Please design the glowing heart that shows in the middle of the robot's chest. It spreads the light of twenty red LEDs on a flat board behind it, and must read as a clean heart from across a street.

Take the board's centre as datum. Three spacers hold the heart 10 mm in front of the board. They have M3 threads and stand 38 mm left and right at 48 mm up, and on the centreline at 34 mm down. The window in front is 118 mm wide and reaches from 83 mm below the datum to 82 mm above it. The window's pane is at least 10 mm in front of the heart's face.

There is no load but its own weight and jolts, and the space is dry. Twelve a year.

A heart cut from sheet needs no tool and gets a crisp edge, so I laser-cut it from 3 mm red acrylic. It must be a translucent, light-scattering grade: clear red sheet would show the LEDs as twenty dots. The colour is in the material and stays even over the whole face.

The outline is two circles of 28 mm radius, 50 mm apart, with straight tangents down to a point. That makes it 106 mm wide and 120 mm high, which leaves 6 mm to the window at each side. The circles overlap a little, and the notch between them is about 15 mm deep, enough to read at a distance.

Three 3.4 mm holes match the spacers. The lowest sits where the heart narrows, yet still has about 8 mm of acrylic to the edge, so the screw won't split the tip. Three fixings also let the flat sheet settle without strain.

The part in CadQuery (millimetres):

```python
"""Heart. Red diffuser in front of the LEDs.

Drawn lying flat: x and y run from the board's centre, with y up (the heights named _Z lie along y); z = 0 is the heart's back, 10 mm in front of the board.
"""

import math
import cadquery as cq

CLEAR = {2: 2.4, 3: 3.4, 4: 4.5, 5: 5.5, 6: 6.6, 8: 9, 10: 11}  # clearance holes
HEART_LOBE_R = 28
HEART_LOBE_Z = 40
HEART_TIP_Z = -52
HEART_T = 3
HEART_LOBE_X, HEART_SCREWS = 25, [(-38, 48), (38, 48), (0, -34)]


def heart_outline():
    """Two round lobes and their tangents down to the tip."""
    rise = HEART_LOBE_Z - HEART_TIP_Z
    reach = math.hypot(HEART_LOBE_X, rise)
    slope = math.atan2(rise, HEART_LOBE_X) - math.asin(HEART_LOBE_R / reach)
    touch_x = HEART_LOBE_X + HEART_LOBE_R * math.sin(slope)
    touch_y = HEART_LOBE_Z - HEART_LOBE_R * math.cos(slope)
    notch_y = HEART_LOBE_Z + math.sqrt(HEART_LOBE_R ** 2 - HEART_LOBE_X ** 2)
    top_y = HEART_LOBE_Z + HEART_LOBE_R
    return (
        cq.Workplane("XY")
        .moveTo(0, HEART_TIP_Z)
        .lineTo(touch_x, touch_y)
        .threePointArc((HEART_LOBE_X, top_y), (0, notch_y))
        .threePointArc((-HEART_LOBE_X, top_y), (-touch_x, touch_y))
        .close()
    )


heart = (
    heart_outline()
    .extrude(HEART_T)
    .faces(">Z")
    .workplane(origin=(0, 0, 0))
    .pushPoints(HEART_SCREWS)
    .hole(CLEAR[3])
)

result = heart
```
